A connector housing stands on the front of a battery case, and needs a cap that hides the place where its two leads enter and takes the heads of the two screws that clamp it. The housing's front face is flat, 32.3 mm wide, growing to 32.5 mm at 6 mm depth. Its wire end is the datum: screw holes of 4.2 mm lie on the centre line, 5 and 25 mm from it. The mating connector comes up to 35 mm and stands 1.8 mm proud of the face, so stop short of it. The 5 mm leads come out of the wire end, with their near side 2.5 mm below the front face. The screws are 3.5 mm, with pan heads of 6.2 mm, 2.4 mm high. A bezel closes the space 11 mm in front of the housing's face. It must meet UL 94 V-0 and serve at 0 to 40 °C. We build 40,000 a year.

This is a cover with two clamped points, so I mould a hollow cap in PC-ABS V0. It has a 2.5 mm face and 1.8 mm rims instead of a solid block, which would sink as it cools.

It is 37 x 33.5 mm and runs from 4 mm beyond the wire end to 29.5 mm along the housing, short of the mating connector. The side rims reach 2 mm down past the housing's front face, with about 0.5 mm play, and hide the joint. The rim at the wire end also reaches 2 mm down and stops just short of the leads. The opposite rim ends on the housing's face, so the housing can run out beneath it.

Two bosses inside, 7.5 mm across, bear on the housing round the 4 mm screw holes, so the screws do not bend the face. The cap stands 4.5 mm proud of the housing and the heads add 2.4 mm: 6.9 of the 11 mm. The outer edges are rounded.

The part in OpenSCAD (millimetres):

```openscad
/* Plug plate. Cap over the connector housing; the cap's face is z = 0 and its middle y = 0.
   The housing's front face is z = -4.5, and its wire end, the datum, is y = -12.7. */

$fn = 96;

UP = [0, 0, 0];
DOWN = [180, 0, 0];
WALL = 2.5;
DRAFT = 1;
FINE_DRAFT = 0.6;
BOSS_D = 7;
CLEAR_D = 4;
PLUG_T = 12;
PLUG_SCREW_Y = [5, 25];
PLATE = [37, 33.5, 6.5];
PLATE_Y = 12.7;
PLATE_Z = 10.5;
PLATE_RIM = 1.8;
PLATE_R = 2;

width = PLATE[0];
length = PLATE[1];
depth = PLATE[2];
seat = PLUG_T / 2 - PLATE_Z;
inner = width - 2 * PLATE_RIM;
eps = 0.01;

// A boss or core pin, which narrows by its draft along way.
// It starts eps behind at.
module peg(at, way, diameter, length, draft = FINE_DRAFT) {
    translate(at)
        rotate(way)
            translate([0, 0, -eps])
                cylinder(
                    h = length + eps,
                    r1 = diameter / 2 + eps * tan(draft),
                    r2 = diameter / 2 - length * tan(draft)
                );
}

// A rectangular core, size at z = 0, which narrows upwards and starts eps below.
module core(size, height) {
    bottom = [for (s = size) s + 2 * eps * tan(DRAFT)];
    top = [for (s = size) s - 2 * height * tan(DRAFT)];
    translate([0, 0, -eps])
        linear_extrude(height = height + eps,
                       scale = [top[0] / bottom[0], top[1] / bottom[1]])
            square(bottom, center = true);
}

// One drafted corner of the plate, with the fillet round its face.
module corner() {
    r = PLATE_R / 2;
    x = PLATE_R - (depth - r) * tan(DRAFT) - r / cos(DRAFT);
    steps = 24;
    rotate_extrude()
        polygon(concat(
            [[0, 0], [0, -depth], [PLATE_R, -depth]],
            [for (i = [0:steps])
                let (a = DRAFT + (90 - DRAFT) * i / steps)
                [x + r * cos(a), -r + r * sin(a)]]
        ));
}

module plate() {
    hull()
        for (x = [-1, 1], y = [-1, 1])
            translate([x * (width / 2 - PLATE_R), y * (length / 2 - PLATE_R), 0])
                corner();
}

module pocket() {
    translate([0, 0, -depth])
        core([inner, length - 2 * PLATE_RIM], depth - WALL);
}

module opening() {
    translate([0, length / 2, -depth])
        core([inner, length], depth + seat);
}

difference() {
    union() {
        difference() {
            plate();
            pocket();
            opening();
        }
        for (y = PLUG_SCREW_Y)
            peg([0, y - PLATE_Y, -1], DOWN, BOSS_D + 0.5, -seat - 1);
    }
    // The core pin runs 1 mm past the face
    for (y = PLUG_SCREW_Y)
        peg([0, y - PLATE_Y, seat], UP, CLEAR_D, -seat + 1);
}
```
